Design the rear lid of an industrial servomotor. Fitters take it off to set the resolver, then close it again, and it must keep out dust and hose water (IP65) at about 100 °C.

It sits on the rear housing's machined face, which is 138 across flats with cut-back corners. Measured from that face and the shaft axis: a bore of 131 goes 7.5 deep into the housing, and four M4 threads, 8.5 deep, stand at (62, 40) and its three quarter turns. Behind the face the turning shaft end and the resolver's leads reach 16 mm, within 35 of the axis at that height and 50 at the face. The robot arm leaves 48 mm behind the face. The lid carries no load beyond handling. We need 6,000 a year.

A thin shell with no working load, 6,000 times a year, suits pressure die casting in A380. The roof is 3.5 thick, and pockets 5.5 deep thin the corners round the screw bosses.

Only the middle has to clear the shaft end, so the rim stays 9.5 high and a cone rises to 20.5 over the axis. Inside, that leaves 17 against the 16 that shaft and leads need.

A spigot of 130.88 drops into the 131 bore. Its groove squeezes a 2 mm O-ring to 1.5, and the screws stand outside that seal. Only the spigot and the joint face are turned, with 0.5 of stock, so most of the dense casting skin stays.

The O-ring makes the lid stick. Two notches in the rim, 1.5 high, take a screwdriver and stop short of the sealing bore.

CAD program (FreeCAD, mm):

```python
"""Cover.

z runs along the shaft's axis, out of the motor. The joint face lies at z = REAR_END, 222, with the spigot below it and the cone above.
"""

import math
import FreeCAD as App
import Part
from FreeCAD import Vector

FLANGE = 188
COVER_STOCK = 0.5
CLEARANCE = {3: 3.4, 4: 4.5, 5: 5.5}  # holes for screws
REAR_END = 222
REAR_DRAFT = 1.2
REAR_HALF, REAR_TIP, REAR_NOTCH, REAR_RADII = 69, 45.5, 48.5, (6, 10)  # at the cover
COVER_FACE, COVER_TOP, COVER_WALL = 231.5, 242.5, 3.5
CONE_R, CROWN_STEP = (58.5, 36), 0.8
PRY, PRY_R, PRY_ANGLES = (8, 10, 1.5), 66.2, (180, 270)  # notches for a screwdriver, at -x and -y
COVER_SCREW_AT = (62, 40)
COVER_SPIGOT_D, COVER_SPIGOT_H, COVER_BORE = 131, 7, 124.6
COVER_LIP, COVER_BOSS_D, COVER_POCKET = 2.8, 9, 5.5
GROOVE_W = 2.8
GROOVE_DEEP = 1.5
GROOVE_SHIFT = 0.3
PLAY = 0.12
ORIGIN, X, Y, Z = Vector(0, 0, 0), Vector(1, 0, 0), Vector(0, 1, 0), Vector(0, 0, 1)


def tan(angle):
    return math.tan(math.radians(angle))


def polar(r, angle):
    return r * math.cos(math.radians(angle)), r * math.sin(math.radians(angle))


def pinwheel(x, y):
    """The point and its three quarter turns."""
    return [(x, y), (-y, x), (-x, -y), (y, -x)]


def at(z, points):
    return [Vector(x, y, z) for x, y in points]


def toward(start, end):
    return (end - start).normalize()


def rounded(points):
    """The corners of a counterclockwise polygon as arcs; a third number rounds that corner.

    An arc is (centre, radius, outward normal at its start, outward normal at its end), with a negative radius in a hollow corner.
    """
    corners = [Vector(p[0], p[1], 0) for p in points]
    normals = [toward(corners[i - 1], corners[i]).cross(Z) for i in range(len(corners))]
    arcs = []
    for i, p in enumerate(points):
        before, after = normals[i], normals[(i + 1) % len(normals)]
        r = p[2] if len(p) == 3 else 0
        if before.cross(after).z < 0:
            r = -r
        arcs.append((corners[i] - (before + after) * (r / (1 + before.dot(after))), r, before, after))
    return arcs


def outline_wire(arcs, inset=0.0):
    """A closed wire through the arcs, with lines between them, moved inwards by inset."""
    spans = []
    for centre, r, before, after in arcs:
        r -= inset
        spans.append((centre + before * r, centre + (before + after).normalize() * r, centre + after * r))
    edges = []
    for i, (start, middle, end) in enumerate(spans):
        last = spans[i - 1][2]
        if last.distanceToPoint(start) > 1e-6:
            edges.append(Part.LineSegment(last, start).toShape())
        if start.distanceToPoint(end) > 1e-6:
            edges.append(Part.Arc(start, middle, end).toShape())
    return Part.Wire(edges)


def drafted(arcs, height, angle):
    """A solid on z = 0 that narrows upwards."""
    top = outline_wire(arcs, height * tan(angle)).translated(Vector(0, 0, height))
    return Part.makeLoft([outline_wire(arcs), top], True, True)


def turned(points):
    """A solid of revolution through (radius, z) points; a third number rounds that corner."""
    section = Part.Face(outline_wire(rounded(points))).rotated(ORIGIN, X, 90)
    return section.revolve(ORIGIN, Z, 360)


def cross(corner):
    """An outline of four arms; corner runs from the flat to the diagonal, as (x, y, radius)."""
    quarter = [*corner, *[(y, x, r) for x, y, r in corner[-2::-1]]]
    return rounded([(*pinwheel(x, y)[k], r) for k in range(4) for x, y, r in quarter])


def rear_outline(wall=0.0):
    corner = [(REAR_HALF, REAR_TIP, REAR_RADII[0]), (REAR_NOTCH, REAR_NOTCH, REAR_RADII[1])]
    return [(centre, r - wall, before, after) for centre, r, before, after in cross(corner)]


COVER_HOLES = pinwheel(*COVER_SCREW_AT)


def spigot(d, face, height, play=PLAY):
    """A spigot with its lead-in and O-ring groove, as (radius, z) from its nose to the face."""
    r, nose, groove = (d - play) / 2, face - height, face - height / 2 + GROOVE_SHIFT
    return [(r - 0.5, nose), (r, nose + 1), (r, groove - GROOVE_W / 2), (d / 2 - GROOVE_DEEP, groove - GROOVE_W / 2),
            (d / 2 - GROOVE_DEEP, groove + GROOVE_W / 2), (r, groove + GROOVE_W / 2), (r, face)]


def corner_pocket(ring_d, boss_at, boss_d, depth):
    """A pocket on z = 0 in the first quadrant: what the outline leaves outside a ring and a screw's boss."""
    notch, tip = rear_outline(COVER_LIP)[1:3]
    ring_r, boss_r, r = ring_d / 2, boss_d / 2, 1.1
    boss = Vector(boss_at[0], boss_at[1], 0)

    # centres of the roundings where the flats meet the ring
    side = REAR_HALF - COVER_LIP - r
    reach = math.sqrt((ring_r + r) ** 2 - side ** 2)
    first, last = Vector(side, reach, 0), Vector(reach, side, 0)

    # centres of the roundings on both sides of the boss
    below = Vector(side, boss.y - math.sqrt((boss_r + r) ** 2 - (side - boss.x) ** 2), 0)
    slope = notch[2]
    gap = (notch[0] + slope * notch[1] - boss).dot(slope) - r
    above = boss + slope * gap + Z.cross(slope) * math.sqrt((boss_r + r) ** 2 - gap ** 2)

    plan = [
        (first, r, toward(first, ORIGIN), X),
        (below, r, X, toward(below, boss)),
        (boss, -boss_r, toward(below, boss), toward(above, boss)),
        (above, r, toward(above, boss), slope),
        notch,
        tip,
        (last, r, Y, toward(last, ORIGIN)),
        (ORIGIN, -ring_r, toward(last, ORIGIN), toward(first, ORIGIN)),
    ]
    return drafted(plan, depth, 3)


def cover_room():
    """The hollow under the cone, and the pockets that thin the corners."""
    nose, bore = REAR_END - COVER_SPIGOT_H - COVER_STOCK, COVER_BORE / 2
    room = [turned([(0, nose), (bore + 0.3, nose), (bore - 0.1, COVER_FACE - COVER_WALL, 1.5), (CONE_R[0] - 1, COVER_FACE - COVER_WALL, 3),
                    (CONE_R[1] - 1, COVER_TOP - COVER_WALL, 3), (0, COVER_TOP - COVER_WALL)])]
    pocket = corner_pocket(COVER_SPIGOT_D + 1.6, COVER_SCREW_AT, COVER_BOSS_D, COVER_POCKET + COVER_STOCK)
    pocket = pocket.translated(Vector(0, 0, REAR_END - COVER_STOCK))
    room += [pocket.rotated(ORIGIN, Z, 90 * k) for k in range(4)]
    room += [Part.makeCone(1.9, 1.5, COVER_FACE - REAR_END + COVER_STOCK, p) for p in at(REAR_END - COVER_STOCK, COVER_HOLES)]
    return room


def cover_casting():
    face, nose = REAR_END - COVER_STOCK, REAR_END - COVER_SPIGOT_H - COVER_STOCK
    body = drafted(rear_outline(), COVER_FACE - face, REAR_DRAFT).translated(Vector(0, 0, face))
    body = body.makeFillet(0.8, [e for e in body.Edges if e.CenterOfMass.z > COVER_FACE - 0.01])
    crown = turned([(0, COVER_FACE - 1), (CONE_R[0] + 5, COVER_FACE - 1), (CONE_R[0] + 5, COVER_FACE), (CONE_R[0], COVER_FACE, 8),
                    (CONE_R[1] + 1, COVER_TOP - CROWN_STEP, 0.6), (CONE_R[1] + 0.4, COVER_TOP, 1), (0, COVER_TOP)])
    r = COVER_SPIGOT_D / 2 + COVER_STOCK + 0.2
    stub = Part.makeCone(r - (face - nose) * tan(1.5), r, face - nose, Vector(0, 0, nose))
    casting = body.multiFuse([crown, stub]).removeSplitter()
    return casting.cut(cover_room())


def pry_slot():
    """A slot on z = 0, along x."""
    half, r = PRY[0] / 2, PRY[1] / 2
    a, b, c, d = Vector(-half, -r, 0), Vector(half, -r, 0), Vector(half, r, 0), Vector(-half, r, 0)
    wire = Part.Wire([
        Part.LineSegment(a, b).toShape(),
        Part.Arc(b, Vector(half + r, 0, 0), c).toShape(),
        Part.LineSegment(c, d).toShape(),
        Part.Arc(d, Vector(-half - r, 0, 0), a).toShape(),
    ])
    return Part.Face(wire).extrude(Vector(0, 0, PRY[2]))


nose = REAR_END - COVER_SPIGOT_H
cover = cover_casting()
cover = cover.cut(turned([(0, nose - 2), (FLANGE, nose - 2), (FLANGE, REAR_END),
                          *spigot(COVER_SPIGOT_D, REAR_END, COVER_SPIGOT_H)[::-1], (0, nose)]))
cover = cover.cut([Part.makeCylinder(CLEARANCE[4] / 2, COVER_FACE - REAR_END, p) for p in at(REAR_END, COVER_HOLES)])
cover = cover.cut([pry_slot().rotated(ORIGIN, Z, angle + 90).translated(Vector(*polar(PRY_R + PRY[1] / 2, angle), REAR_END))
                   for angle in PRY_ANGLES])

result = cover.removeSplitter()
Part.show(result)
```
